In a toy dart launcher a plastic drum turns in front of a plastic wall. This piece carries the drum and turns with it.

- Datum: the wall's rear face, on the drum's axis; lengths run forward.
- The bearing goes through the wall and its nose, 17.2 mm in all. Its bore is 5.1 mm over the first 2.7 mm and 4.1 mm over the last 2.7 mm, and tapers between.
- The drum's back is at 17.4 mm. Its hole there is 2.96 mm wide and 11 mm deep.
- A sprung striker pushes the drum forward with up to 4 N, 14.5 mm off the axis.
- Speed 32 rpm, greased.
- The drum is put in place first; this piece follows from behind.
- Behind the wall a space 10 mm across and 2 mm deep is free.
- 100,000 a year.

The striker tries to push the drum out of its bearing, so the pin needs a head behind the wall. The head is 7 mm across and 1.2 mm thick. Its ring outside the 5.1 mm bore is about 18 mm², so 4 N presses with only 0.2 MPa.

The off-centre push also tilts the drum: 4 N x 14.5 mm = 58 N mm. The two bearing lands lie 14.5 mm apart and each takes 4 N. A 5 mm neck runs in the rear land and a 4 mm shank in the front one. The slimmer shank passes the rear land freely as the pin goes in.

The last 10 mm is a 3 mm tip, knurled to grip the drum's hole. Its root sees 58 / 2.65 = 22 MPa, which soft steel bears easily.

Every step grows toward the head, so it can be cold headed from wire: the tip extruded in one blow, head and neck upset in the next. Nickel keeps rust off.

CAD program (build123d, mm):

```python
"""Drum pin. z runs forward along the drum's axis; the wall's rear face, the brief's datum, is at z = -3.4."""

import math
from functools import cache
from build123d import *

def join(*solids):
    add([s for solid in solids for s in solid.solids()], clean=False)


def neighbours(points):
    flat = [Vector(*p[:2]) for p in points]
    return list(zip(flat[-1:] + flat[:-1], flat, flat[1:] + flat[:1]))


def corners(points):
    """Start, corner, end and conic weight of each rounded corner; radii that don't fit their sides shrink."""
    near = neighbours(points)
    half = [math.radians((p - o).get_angle(q - p)) / 2 for o, p, q in near]
    back = [(c[2] if len(c) > 2 else 0) * math.tan(t) for c, t in zip(points, half)]
    fits = [min(1, 0.94 * (q - p).length / (s + t or 1e-9)) for (_, p, q), s, t in zip(near, back, back[1:] + back[:1])]
    back = [s * min(fits[k], fits[k - 1]) for k, s in enumerate(back)]
    return [(p + (o - p).normalized() * s, p, p + (q - p).normalized() * s, math.cos(t)) for (o, p, q), s, t in zip(near, back, half)]


def outline(view, points, h):
    """The closed wire of an outline, at height h."""
    edges, rounds = [], corners(points)
    at = lambda p: view(p.X, p.Y, h)
    for (a, p, b, w), following in zip(rounds, rounds[1:] + rounds[:1]):
        if (b - a).length > 1e-6:
            edges.append(Edge.make_three_point_arc(at(a), at(((a + b) / 2 + p * w) / (1 + w)), at(b)))
        edges.append(Edge.make_line(at(b), at(following[0])))
    return Wire(edges)


def turned(start, way, profile):
    """A profile of (along, radius, corner radius) revolved about the line from start along way."""
    frame = Plane(origin=start, z_dir=way)
    section = lambda along, radius, _: frame.origin + frame.z_dir * along + frame.x_dir * radius
    return Solid.revolve(Face(outline(section, profile, 0)), 360, Axis(frame.origin, frame.z_dir))


DRUM_BACK = 14
CASE_Y, CASE_H = -8, 11.4
CASE_REAR = -CASE_Y - CASE_H
DRUM_PIN_D, DRUM_PIN_HEAD, DRUM_PIN_NECK, DRUM_PIN_TIP = 4, (7, 1.2), (5, 3), (3, 10)  # head, neck and tip: diameter and length


def drum_pin_profile():
    (head_d, head), (neck_d, neck), (tip_d, tip), r = DRUM_PIN_HEAD, DRUM_PIN_NECK, DRUM_PIN_TIP, DRUM_PIN_D / 2
    return [(CASE_REAR - head, 0), (CASE_REAR - head, head_d / 2), (CASE_REAR, head_d / 2), (CASE_REAR, neck_d / 2), (CASE_REAR + neck, neck_d / 2), (CASE_REAR + neck + 1, r),
            (DRUM_BACK, r), (DRUM_BACK, tip_d / 2), (DRUM_BACK + tip - 0.3, tip_d / 2), (DRUM_BACK + tip, tip_d / 2 - 0.3), (DRUM_BACK + tip, 0)]


@cache
def make_drum_pin():  # its knurled tip turns with the drum, and its head takes the striker's thrust
    with BuildPart() as part:
        join(turned((0, 0, 0), (0, 0, 1), drum_pin_profile()))
    return part.part


result = make_drum_pin()
```
